Design the sliding jaw of a fold-away phone holder on a remote. It grips phones 65 to 75 mm wide and 8 to 10 mm thick; folded shut, it also latches the holder.

Datum: the bed on which the phone lies is z 0, with the phone on the +z side; y is the sliding direction.

- Holder: fixed hooks at y −22. A channel 33.2 mm wide, with its floor at z −4.2, is open at y 37.4. Two 3.2 mm posts at (0, 16) and (0, 31) end at z −1.2, under screws with 4.6 mm heads.
- Two tension springs at x ±14.3, z −2.1, anchored at y −25.4, 57 mm long at rest. Together they pull 4 N, plus 0.56 N per mm.
- Remote, when shut: a catch edge at y 34, z 5.8, with openings from |x| 7.4 to 13.1. A switch lever at y 24 reaches x −7 and enters the channel.

The greatest pull in use is about 17 N.

Gripping, guiding and latching can all be done by one ABS moulding. A 2.8 mm thick stem runs under the two screw heads. Its slot, 3.4 mm wide less draft, leaves 0.05 to 0.1 mm a side on the posts, and its ends stop the jaw after 27 mm outward and 0.3 mm inward. The gripping face rests at y 35, so the holder opens from 57 mm to beyond the widest phone asked for.

The stem is 20 mm wide at the tail but only 13 mm near the lip, which leaves 0.5 mm beside the switch lever.

Two hooks, each 4.5 mm wide, lean 2.2 mm over the phone between z 3.5 and 8.5, so they reach over an 8 mm phone. A 10 mm one needs rounded edges, or only the springs' grip holds it. When the holder is shut, the same slopes snap under the remote's catch, drawn in by the springs.

Each hook is an undercut. A window in the plate behind it lets the mould's core reach through and form it without a slide. Two small posts at the lip take the spring ends.

The model, in build123d:

```python
"""Phone jaw, drawn as it lies in the shut remote: the phone's side is down, and the bed, z 0 in the brief, is at z 24.3. Its springs grip a phone with 12 N at 70 wide. Shut, they draw its hooks under the shell's catch with 4 N, and a nail lifts the holder with as much."""

import math
from build123d import *

DRAFT = 1
PLAY = 0.1  # from the stem to the posts, the channel's floor and the screw heads
HOLDER_W = 37.6
HOLDER_FRONT = 37.4
HOLDER_BED, HOLDER_ROOF, HOLDER_RIB = 24.3, 28.5, 2.2  # underside
HOOK_H, HOOK_KNEE, HOOK_TIP, HOOK_REACH = 10, 3.5, 8.5, 2.2  # from the bed: each hook leans in between its knee and its tip, over a phone up to 8.5 thick, or a thicker one with rounded edges
JAW_HOOK_X = (8, 12.5)
NAIL_LEDGE = 0.8
JAW_TRAVEL = 27
JAW_GRIP = 0.3
JAW_LIP_T, JAW_STEM, JAW_SEAT, JAW_POST, JAW_POSTS = 1.6, 13, 25.5, 3.2, [(0, 16), (0, 31)]
JAW_FACE = HOLDER_FRONT - NAIL_LEDGE - JAW_LIP_T
COIL_X = 14.3
COIL_Y = -25.4
COIL_L = 57


def both(half):
    """The whole outline from its right half, which starts and ends on the centre line."""
    whole = [*half, *((-x, *rest) for x, *rest in half[-2:0:-1])]
    return [p for p in whole if p[0] or len(p) > 2]


def pair(shape):
    return [shape, shape.mirror(Plane.YZ)]


def turned(point, angle, about=(0, 0)):
    c, s = math.cos(math.radians(angle)), math.sin(math.radians(angle))
    return (about[0] + c * point[0] - s * point[1], about[1] + s * point[0] + c * point[1], *point[2:])


def oblong(x, y, width, length, radius=0, angle=0):
    return [turned((u * width / 2, v * length / 2, radius), angle, (x, y)) for u, v in ((1, 1), (-1, 1), (-1, -1), (1, -1))]


def span(x0, x1, y0, y1, radius=0):
    return oblong((x0 + x1) / 2, (y0 + y1) / 2, abs(x1 - x0), abs(y1 - y0), radius)


def outline(points, z=0, inset=0):
    """The face within the corners, at height z; inset moves all sides in, or each by its own amount."""
    count = len(points)
    corners = [Vector(p[0], p[1], z) for p in points]
    insets = list(inset) if isinstance(inset, (list, tuple)) else [inset] * count
    ways = [(corners[(k + 1) % count] - corners[k]).normalized() for k in range(count)]
    hand = math.copysign(1, sum(a.cross(b).Z for a, b in zip(corners, corners[1:] + corners[:1])))
    runs = []
    for k, corner in enumerate(corners):
        a, b = ways[k - 1], ways[k]
        sine = a.cross(b).Z
        tip = corner + (b * insets[k - 1] - a * insets[k]) * (hand / sine)
        radius = points[k][2] if len(points[k]) > 2 else 0
        radius = radius and max(radius - math.copysign(1, sine) * hand * (insets[k - 1] + insets[k]) / 2, 0.4)
        half = math.atan2(abs(sine), a.dot(b)) / 2
        reach = radius * math.tan(half)
        runs.append((tip - a * reach, tip + (b - a).normalized() * radius * (1 / math.cos(half) - 1), tip + b * reach))
    edges = []
    for run, following in zip(runs, runs[1:] + runs[:1]):
        if run[0] != run[2]:
            edges.append(Edge.make_three_point_arc(*run))
        edges.append(Edge.make_line(run[2], following[0]))
    return Face(Wire(edges))


def prism(plan, z0, z1, draft=DRAFT, inset=0):
    """An outline or a flat face drawn from z0 to z1, narrowing by the draft."""
    face = Pos(0, 0, z0) * plan if isinstance(plan, Face) else outline(plan, z0, inset)
    solid = Solid.extrude(face, (0, 0, z1 - z0))
    walls = [f for f in solid.faces() if abs(f.normal_at().Z) < 0.5]
    return solid.draft(walls, Plane((0, 0, z0), z_dir=(0, 0, z1 - z0)), draft) if draft else solid


def across(profile, x0, x1):
    """An outline in y and z, drawn along x."""
    return Solid.extrude(Plane.YZ.offset(x0) * outline(profile), (x1 - x0, 0, 0))


def cut(shapes):
    add(shapes, mode=Mode.SUBTRACT)


def common(first, *others):
    for other in others:
        first = first.intersect(other)
        first = Compound(first) if isinstance(first, list) else first
    return first


def hook_posts(y0, y1, top):
    return pair(prism(span(COIL_X - 0.7, COIL_X + 0.7, y0, y1), top, HOLDER_BED + 0.1, 0.6))


def hook_flank(face, way, top):
    """The side of a hook that bears on the phone, from its root at top to its tip; way points to the phone."""
    return [(face - way * 0.02 * (top - HOLDER_BED + HOOK_KNEE), top), (face, HOLDER_BED - HOOK_KNEE), (face + way * HOOK_REACH, HOLDER_BED - HOOK_TIP)]


def hook(face, way, top, root, end):
    """A hook's outline in y and z, with a lead-in under its tip; its back lies root behind the face at top, and end behind it at the bottom."""
    tip = face + way * HOOK_REACH
    return [*hook_flank(face, way, top), (tip - way * 0.02, HOLDER_BED - HOOK_TIP - 0.3), (tip - way * 0.8, HOLDER_BED - HOOK_H), (face - way * end, HOLDER_BED - HOOK_H), (face - way * root, top)]


def hook_room(face, way, top, beyond):
    """The room that a hook overhangs, and so much beyond its tip."""
    far = face + way * (HOOK_REACH + beyond)
    return [*hook_flank(face, way, top), (far, HOLDER_BED - HOOK_TIP), (far + way * 0.02 * (top - HOLDER_BED + HOOK_TIP), top)]


JAW_TOP, JAW_TAIL = HOLDER_ROOF - PLAY, JAW_POSTS[0][1] - JAW_TRAVEL - 8


def on_jaw_hooks(profile):
    return pair(common(across(profile, 0, HOLDER_W), prism(span(*JAW_HOOK_X, 0, 50), JAW_TOP, HOLDER_BED - HOOK_H, 0.6)))


def jaw_windows():
    """One in the jaw's plate over each hook."""
    return on_jaw_hooks(hook_room(JAW_FACE, -1, JAW_TOP, 0.05))


half, head, front = HOLDER_W / 2 - HOLDER_RIB - 0.25, COIL_Y + COIL_L, JAW_FACE + JAW_LIP_T
with BuildPart() as jaw:
    add(prism(span(-half, half, JAW_FACE + 0.2, front), JAW_TOP, HOLDER_BED - HOOK_H, 0.6))
    add([prism(span(-half, half, head - 1, front), JAW_TOP, JAW_TOP - 1.2, 0.6), *hook_posts(head, head + 2, JAW_TOP)])
    add(on_jaw_hooks(hook(JAW_FACE, -1, JAW_TOP, 1, 1)))
    cut(jaw_windows())
    neck, waist = JAW_STEM / 2, JAW_POSTS[0][1]  # the stem narrows to pass the slide switch
    add(prism(both([(0, front - 0.5), (neck, front - 0.5), (neck, waist + 4, 2), (neck + 3.5, waist, 2), (neck + 3.5, JAW_TAIL, 2), (0, JAW_TAIL)]), JAW_TOP, JAW_SEAT + PLAY))
    r = JAW_POST / 2
    cut(prism(span(-r - PLAY, r + PLAY, JAW_POSTS[0][1] - JAW_TRAVEL - r, JAW_POSTS[1][1] + JAW_GRIP + r, r), JAW_TOP, JAW_SEAT, 0))

result = jaw.part
```
